The rear cover of a chiller, 400 a year, lets out 115 m³/h of air, which reaches it between heights 655 and 775 mm, and comes off rearward over the fittings, once the top and side covers are off and the filler is uncapped. From the floor and the cabinet's middle, right positive seen from behind, it lies between side covers at ±176.5 and heights 138 and 948.8, in a gap 1.3 deep between the frame and the top cover's lip, which hangs to 935, with M4 screws at ±170, heights 150, 240, 640, 790 and 895, and with a steel strip 360 × 30 × 2.5 welded across its inside at 640, the strip's ends behind the side covers. It clears nuts 53 across at 46 and 120, height 814, and 42 across at 130, heights 170 and 222; a 50 mm gland at −135, 902; plugs with screws 47 and 25 apart at −50 and −120, height 830; a 33 mm filler at −40, rising from 560 to 602; a drain valve at −100, 288, its handle 46 wide and reaching up to 322; a 17 × 236 level scale at 20, 450; and 8 mm screw heads at ±170, heights 170, 220, 810 and 920.

A flat 1.2 mm sheet of DC01 needs only laser cutting, whatever the number of openings, and the strip welded on. Powder coat protects it. Bare, it fits the 1.3 mm gap. Coat adds six layers of 0.06 to 0.08 mm: two on the sheet, two on the frame's plate behind it, one on the post that carries this plate and one on the lip. That takes 1.56 to 1.68 mm, so the coated cover misses the gap. The top cover's lip must be folded 0.5 mm further back, which opens the gap to 1.8 mm.

Because the connections stay behind when the cover comes off, each opening is larger than what passes through it: 56 mm for the coolant nuts and the gland, 46 mm for the water nuts. The filler gets a slot 38 × 80 mm, since its neck climbs 42 mm on the way out. The drain's opening is 52 mm square and lets the shut handle through. The plate screws' heads sit in notches open to the side edges.

The 24 × 239 mm window shows the whole level scale.

Air leaves through 28 slots of 140 × 4 mm, in two banks that fill the band where it arrives. They open 156 cm², so 0.032 m³/s passes at about 2 m/s. At 4 mm they are too narrow for a finger.

The part in CadQuery (millimetres):

```python
"""Rear panel, seen from behind: x runs right from the cabinet's middle, y up from the panel's lower edge, 139 above the floor, and z outward.

The places listed below count x to the left, and heights from the floor.
"""

import math

import cadquery as cq

SIDES = (-1, 1)
CLEAR_M4 = 4.5
WIDTH = 380
SKIN = 1.2
GAP = 0.3
SIDE_TOP, SIDE_RETURN = 947.5, 12
SLOT_W = 4
SLOT_PITCH = 8
VENT_L, VENT_ROWS, VENT_X, VENT_Z = 140, 14, 78, 715  # air outlet in the rear panel
REAR_Z = 139
REAR_SCREW_X = 170
REAR_SCREW_ZS = (150, 240, 640, 790, 895)
BASE_X = WIDTH / 2 - 2 * SKIN - GAP
SIDE_X = BASE_X + SKIN
GLAND = (135, 902)
PORT_Z = 814
SUPPLY_X = -120
PLATE_SCREW_ZS, PLATE_SCREW_ROOM = (170, 220, 810, 920), 11  # the port plates' own screws, and the rear panel's notches for their heads
DSUBS = {25: ((50, 830), 47), 9: ((120, 830), 25)}  # IEC 60807-3: place and screw pitch
FILL = (40, 560)
FILL_TUBE = (33, 2.5, 50)
FILL_RISE = 60
FILL_ANGLE = 45
DRAIN = (100, 288)
LEVEL = (-20, 450)
LEVEL_BOLTS = 254
EX_PORTS = 42
EX_END = 16
COND_L = 310
COND_Z = 309
REF_X = -88  # midway between the water nuts and the inner coolant nut
WATER_X, RETURN_X = REF_X - EX_PORTS, REF_X + EX_PORTS
COND_ZS = [COND_Z + s * (COND_L / 2 - EX_END) for s in SIDES]
WATER_OUT_Z = 222


def through(*places):
    """Places in the machine (x, z) as points on the panel, which is seen from the rear."""
    return [(-x, z - REAR_Z) for x, z in places]


def bore(d, points):
    return cq.Workplane("XY").pushPoints(points).circle(d / 2).extrude(SKIN)


def pad(size, r, points):
    """A rectangle with round corners, as thick as the panel, at each point."""
    outline = cq.Sketch().rect(*size).vertices().fillet(r)
    return cq.Workplane("XY").pushPoints(points).placeSketch(outline).extrude(SKIN)


def slots(length, rows, x, y):
    """Two banks of air slots."""
    return (
        cq.Workplane("XY")
        .center(0, y)
        .rarray(2 * x, SLOT_PITCH, 2, rows)
        .slot2D(length, SLOT_W)
        .extrude(SKIN)
    )


notches = [(s * (REAR_SCREW_X + PLATE_SCREW_ROOM / 2), z - REAR_Z) for s in SIDES for z in PLATE_SCREW_ZS]
rise = round(FILL_RISE * math.sin(math.radians(FILL_ANGLE)))  # the panel comes off over the fill neck and the shut drain valve

panel = (
    cq.Workplane("XY")
    .box(2 * (SIDE_X - SIDE_RETURN - GAP), SIDE_TOP - REAR_Z, SKIN, centered=(True, False, False))
    .cut(slots(VENT_L, VENT_ROWS, VENT_X, VENT_Z - REAR_Z))
    .cut(bore(CLEAR_M4, through(*((s * REAR_SCREW_X, z) for s in SIDES for z in REAR_SCREW_ZS))))
    .cut(pad((2 * PLATE_SCREW_ROOM, PLATE_SCREW_ROOM), 3, notches))
    .cut(bore(56, through((SUPPLY_X, PORT_Z), (RETURN_X, PORT_Z), GLAND)))
    .cut(bore(46, through((WATER_X, COND_ZS[0]), (WATER_X, WATER_OUT_Z))))
    .cut(pad((FILL_TUBE[0] + 5, rise + FILL_TUBE[0] + 5), FILL_TUBE[0] / 2 + 2, through((FILL[0], FILL[1] + rise / 2))))
    .cut(pad((52, 52), 5, through((DRAIN[0], DRAIN[1] + 11))))
    .cut(pad((24, LEVEL_BOLTS - 15), 5, through(LEVEL)))
)
for place, pitch in DSUBS.values():
    panel = panel.cut(pad((pitch + 14, 22), 2, through(place)))

result = panel
```
